Behind the bearing column of a hand-guided tool, one part carries the valve box and the handlebar. With the box's centre as datum, the box is 180 mm high, with 6.6 mm holes at ±62 mm across and ±66 mm up; the units inside it are held through the box's back at ±44, -26 mm and ±56, +26 mm by M4 screws. A 25.4 mm handlebar crosses 108 mm above the datum and takes 300 N at one hand, 230 mm to the side and 212 mm behind the bar's axis. Two 9.5 mm thick supports meet the front face at -120 and +15 mm, the column leaves as little as 17 mm of space there, and 10 are needed a year.

Loose nuts on the column's side would be awkward to hold, so every screw goes in from the box's side and finds its thread here. A flat plate of 6.35 mm S235 gives the M6 and M4 threads enough length and takes the welds.

It is cut by laser and tapped, with four M6 holes for the box and four M4 for the units. The units' screws pass through the thin box, so their weight hangs on the plate and not on the sheet.

The plate is 152 mm wide and 257 mm high. It reaches from below the lower support to just over the handlebar, which is welded across its top. Tumbling breaks the edges before it is welded in.

The part in build123d (millimetres):

```python
"""Mount plate."""

import functools
from build123d import *

IN = 25.4
THIN_PLATE, THICK_PLATE = 6.35, 9.53
TIRE_W = 8 * IN
REST_L = 52
ROTOR_GAP, OVER_ROTOR, UNDER_ROTOR = 1.5 * IN, 0.5 * IN, 0.25 * IN
PLATE_Z = ROTOR_GAP / 2 + THIN_PLATE
RING_Z = {1: PLATE_Z + OVER_ROTOR, -1: PLATE_Z + UNDER_ROTOR}
MID_Z = TIRE_W + REST_L + PLATE_Z
RING_TOP = MID_Z + RING_Z[1] + THICK_PLATE
MOUNT_W, MOUNT_Z = 152, (RING_TOP + 305, RING_TOP + 562)
BOX_Z = RING_TOP + 440
BOX_SCREWS = [(x, y) for x in (-62, 62) for y in (-66, 66)]
MANIFOLD_Y = -26
MANIFOLD_SCREW_X = 44
CONTROLLER_Y = 26
CONTROLLER_SCREW_X = 56
MANIFOLD_SCREWS = [(side * MANIFOLD_SCREW_X, MANIFOLD_Y) for side in (-1, 1)]
CONTROLLER_SCREWS = [(side * CONTROLLER_SCREW_X, CONTROLLER_Y) for side in (-1, 1)]


@functools.cache
def mount_outline():
    with BuildSketch() as outline:
        with Locations((0, sum(MOUNT_Z) / 2 - BOX_Z)):
            RectangleRounded(MOUNT_W, MOUNT_Z[1] - MOUNT_Z[0], 8)
    return outline.sketch


with BuildPart() as plate:
    extrude(mount_outline(), THIN_PLATE)
    with Locations(*BOX_SCREWS):
        Hole(6 / 2)
    with Locations(*MANIFOLD_SCREWS, *CONTROLLER_SCREWS):
        Hole(4 / 2)

result = plate.part
```
